This post carries the first joint of a robot arm above its base plate. Heights are from the bench, angles from the front. At 10 mm it stands on the plate, round a spigot 115.92 mm across and 2 mm high, over eight 5.5 mm holes on a 131 mm circle starting at 22.5°. At 222 mm it takes the drive's 116 mm collar, which has M5 threads on a 105 mm circle at 30, 120, 180, 240, 270 and 330°; the drive's 95 mm body hangs down inside.

Leads enter from the back and leave at the front, about 78 mm up. The cover's M3 screws arrive at radius 61.5 mm: at ±16° and ±164°, 178 mm up, and at ±12° and ±152°, 47 mm up. The cover leaves a room 150 mm across. A hard stop puts 200 Nm on the post. Yearly need: 100.

A round post with a concentric seat at each end is a lathe job, so it is turned from thick 6061-T6 tube, and the bolt circles are drilled afterwards.

The spigot sets the 116 mm bore and the cover screws the 123 mm outside. The 3.5 mm wall between them gives an M3 thread seven turns. The weakest section is at the two 25 mm lead windows: 200,000 Nmm / 28,000 mm³ = 7 MPa, far below the alloy's yield even at the edge of a hole.

At the top the bore closes to 95 mm over 14 mm. This ring centres the drive and takes its M5 screws from below, whose heads clear the wall. At the bottom a foot 140 mm across and 12 mm thick holds the M5 threads, which lie outside the post's wall, so the screws can come up from under the plate.

The model, in CadQuery:

```python
"""Column."""

import math
import cadquery as cq

SHOULDER_Z = 385
CLEARANCE = 5.5
EDGE = 0.4


def polar(radius, angle, z=0):
    return cq.Vector(radius * math.cos(math.radians(angle)), radius * math.sin(math.radians(angle)), z)


GEAR_OUT_Z = 21
MOTOR_D = 85
HOUSING_WALL = 5
MOUNT_ANGLES = (45, 105, 165, 195, 255, 315)  # uneven, so that a drive goes in one way only
DOG_AT = 15
COLLAR = 20  # length of the housing's flange
MOUNT_M = 5
HOUSING_D = MOTOR_D + 2 * HOUSING_WALL
MOUNT_PCD = HOUSING_D + MOUNT_M + 5

J1_OUTPUT = 122
PLATE_T = 10
COLUMN_D, COLUMN_BORE, COLUMN_FOOT, COLUMN_PCD, COLUMN_TOP = 123, 116, (140, 12), 131, 14
COLUMN_WINDOW, WINDOW_Z = 25, 78  # one at the back for the sockets' leads, one in front for the resistor's
J1_SEAT = SHOULDER_Z - J1_OUTPUT - GEAR_OUT_Z
COLUMN_Z = J1_SEAT - COLLAR
BASE_SCREWS = ((16, 178), (12, 47), (164, 178), (152, 47))  # angle from the front, z

# half section; outer corners are chamfered
outside, inside = COLUMN_D / 2, COLUMN_BORE / 2
foot, seat = COLUMN_FOOT[0] / 2, HOUSING_D / 2
foot_z, seat_z = PLATE_T + COLUMN_FOOT[1], COLUMN_Z - COLUMN_TOP
column = (
    cq.Workplane("XZ")
    .polyline([
        (outside - EDGE, COLUMN_Z), (outside, COLUMN_Z - EDGE),
        (outside, foot_z),
        (foot - EDGE, foot_z), (foot, foot_z - EDGE),
        (foot, PLATE_T + EDGE), (foot - EDGE, PLATE_T),
        (inside + EDGE, PLATE_T), (inside, PLATE_T + EDGE),
        (inside, seat_z),
        (seat + EDGE, seat_z), (seat, seat_z + EDGE),
        (seat, COLUMN_Z - EDGE), (seat + EDGE, COLUMN_Z),
    ])
    .close()
    .revolve(360, (0, 0, 0), (0, 1, 0))
)

# mount
mount = (
    cq.Workplane("XY", origin=(0, 0, COLUMN_Z))
    .pushPoints([polar(MOUNT_PCD / 2, a + 90 - DOG_AT).toTuple()[:2] for a in MOUNT_ANGLES])
    .circle(CLEARANCE / 2)
    .extrude(-COLUMN_TOP)
)
column = column.cut(mount)

# foot
foot_screws = (
    cq.Workplane("XY", origin=(0, 0, PLATE_T))
    .polarArray(COLUMN_PCD / 2, 22.5, 360, 8)
    .circle(5 / 2)
    .extrude(COLUMN_FOOT[1])
)
column = column.cut(foot_screws)

# back window and front window
windows = (
    cq.Workplane("YZ", origin=(0, 0, WINDOW_Z))
    .circle(COLUMN_WINDOW / 2)
    .extrude(COLUMN_D / 2 + 1, both=True)
)
column = column.cut(windows)

# cover
for angle, z in BASE_SCREWS:
    for a in (angle, -angle):
        screw = (
            cq.Workplane(cq.Plane(origin=(0, 0, z), xDir=(0, 0, 1), normal=polar(1, a)))
            .circle(3 / 2)
            .extrude(COLUMN_D / 2 + 1)
        )
        column = column.cut(screw)

result = column
```
